- Hangs inside a radiator's top tank, under the filler neck, and sets how full the tank can be poured.
- Datum: the underside of the tank's roof. The neck's 36 mm spigot ends flush with it and has a 28 mm throat. The spigot's weld, on this side, must stay inside the tube.
- The tank is 701 × 92 mm inside. A baffle lies 72 mm below the roof.
- The circuit's coolant expands by 1.1 litres, and that much air must remain over a cold filling.
- In service, trapped air must be able to reach the pressure cap before coolant does.
- 48.3 × 3.5 mm aluminium pipe is already cut for the radiator's connections.
- Glycol at 100 °C, no load beyond vibration.
- 1,500 a year.

Once coolant covers the tube's lower end, the air round it is shut in and the level rises in the neck, which tells the person filling to stop. Each millimetre of tank height holds 0.064 litres. A 25 mm tube therefore keeps about 1.6 litres, or roughly 1.5 after the tube and the tank's rounded corner, for an expansion of 1.1.

I saw it from the 48.3 mm pipe in stock. Its 41.3 mm bore leaves 2.6 mm round the spigot for the weld, and no new material is bought for so small a piece.

One 4 mm hole is drilled through the wall, 7 mm below the roof. Trapped air leaves through it to the cap instead of driving coolant up the tube. The cost is that someone who keeps topping up slowly can creep past the intended level.

The part in CadQuery (millimetres):

```python
"""Fill tube. Hangs under the neck: the tank is full when the coolant reaches it. Its hole lets air, not coolant, go to the cap.
Heights run up from the tube's lower end; its upper end, at z = 25, meets the underside of the tank's roof."""

import cadquery as cq

BLEED_D = 4
FILL_L, FILL_BLEED_Z = 25, 18  # keeps 1.5 litres of air over the cold coolant
INLET = 48.3, 41.3, 185, 45, 30

tube = (
    cq.Workplane("XY")
    .circle(INLET[0] / 2)
    .circle(INLET[1] / 2)
    .extrude(FILL_L)
)
bleed = (
    cq.Workplane("YZ", origin=(0, 0, FILL_BLEED_Z))
    .circle(BLEED_D / 2)
    .extrude(INLET[0])
)

result = tube.cut(bleed)
```
